Two braking resistors on a cabinet's side wall reach 220 °C. Keep their heat off the painted outer panel, which lies 41 mm behind the mounting plane.

From the middle of that plane, M6 threads in the frame stand 60 mm to front and rear, 265 up and down; they carry the resistors, whose cases are 107 x 490 x 50 mm and stand on 10 mm spacers. A touch guard, 90 mm deep, covers them from 300 below to 330 above and 140 to the front. It slides out forward and is open at the rear, where fingers must be kept out too. The resistors' leads enter from the rear, 305 up and 36.5 off the mounting plane, through a grommet for a 20 mm hole, and stay when the guard is off. Cases and guard are earthed here, through a lead from the frame with an M8 lug, 220 below the middle. A finned housing comes within 117 mm of the mounting plane. Build 300 a year.

A bright metal face between hot cases and paint sends most of the radiation back, and the 41 mm of air behind it takes up the rest. Galvanised sheet of 1.52 mm is bright as delivered, and gives the earth leads bare zinc to bear on.

The sheet is 674 mm high, 22 mm beyond the guard at each end, where clinch nuts take the guard's screws. The resistors' own M6 screws pass through 7.5 mm holes and hold the shield as well; the play allows for the welded frame.

One fold, 90 mm deep and 140 mm behind the middle, closes the guard's open side. It belongs to the shield and not to the guard, so the leads can pass through its 20 mm hole and stay connected when the guard slides away. It also ends 27 mm short of the finned housing's nearest point. Laser cutting and a single bend need no tool of their own.

The model, in CadQuery:

```python
"""Heat shield. The origin is the middle of the mounting plane; x points to the front, y up and z off the wall."""

import cadquery as cq

SHEET = 1.52
CLEAR = {3: 3.4, 4: 4.5, 5: 5.5, 6: 6.6, 8: 9, 10: 11, 12: 13.5, 16: 17.5}
CLINCH = {3: (4.2, 6.3, 1.5), 4: (5.4, 7.9, 2), 5: (6.4, 8.7, 2), 6: (8.7, 11, 4)}  # clinch nuts: shank, across, high
PANEL_HOLE = 7.5  # M6 with play for the welded frame
CLINCH_HOLE = CLINCH[4][0]
BRAKE_Z = (390, 920)
GEAR_FIX = (-110, 10)
BRAKE_SPACER = (12, 6.4, 10)
BRAKE_HOLE = 20
HOOD_HALF = 140
HOOD_LOW = -300
HOOD_HIGH = 330
HOOD_DEEP = 90
HOOD_FOOT = 22
HOOD_SCREW_X = 100
BRAKE_LEADS_Y, BRAKE_EARTH_Y, SHIELD_EARTH = 305, 318, (0, -220)
BRAKE_CLAMP_Z = 25


def grid(dx, dy, nx=2, ny=2, at=(0, 0)):
    return [(at[0] + (i - (nx - 1) / 2) * dx, at[1] + (j - (ny - 1) / 2) * dy) for i in range(nx) for j in range(ny)]


BRAKE_SCREWS = grid(0, BRAKE_Z[1] - BRAKE_Z[0], 1)
BRAKE_PAIR = grid(GEAR_FIX[1] - GEAR_FIX[0], 0, 2, 1)
BRAKE_EARTHS, HOOD_MID = [(x, BRAKE_EARTH_Y) for x, _ in BRAKE_PAIR], (HOOD_LOW + HOOD_HIGH) / 2
HOOD_SCREWS = grid(2 * HOOD_SCREW_X, HOOD_HIGH - HOOD_LOW + HOOD_FOOT + 2, at=(0, HOOD_MID))

rear = -HOOD_HALF - SHEET
floor = cq.Workplane("XY", origin=(0, 0, SHEET))
lead_wall = cq.Workplane("YZ", origin=(-HOOD_HALF, BRAKE_LEADS_Y, SHEET + BRAKE_SPACER[2] + BRAKE_CLAMP_Z))

# Sheet bent at right angles, inner radius equal to its thickness
shield = (
    cq.Workplane("XZ", origin=(0, HOOD_MID, 0))
    .moveTo(rear, HOOD_DEEP)
    .lineTo(rear, 2 * SHEET)
    .radiusArc((rear + 2 * SHEET, 0), -2 * SHEET)
    .lineTo(HOOD_HALF, 0)
    .lineTo(HOOD_HALF, SHEET)
    .lineTo(rear + 2 * SHEET, SHEET)
    .radiusArc((rear + SHEET, 2 * SHEET), SHEET)
    .lineTo(rear + SHEET, HOOD_DEEP)
    .close()
    .extrude((HOOD_HIGH - HOOD_LOW) / 2 + HOOD_FOOT, both=True)
)
shield = (
    shield.copyWorkplane(floor)
    .pushPoints([(x, y) for x, _ in BRAKE_PAIR for _, y in BRAKE_SCREWS])
    .hole(PANEL_HOLE, SHEET)
    .copyWorkplane(floor)
    .pushPoints(HOOD_SCREWS + BRAKE_EARTHS)
    .hole(CLINCH_HOLE, SHEET)
    .copyWorkplane(floor)
    .pushPoints([SHIELD_EARTH])
    .hole(CLEAR[8], SHEET)
    .copyWorkplane(lead_wall)
    .pushPoints([(0, 0)])
    .hole(BRAKE_HOLE, SHEET)
)

result = shield
```
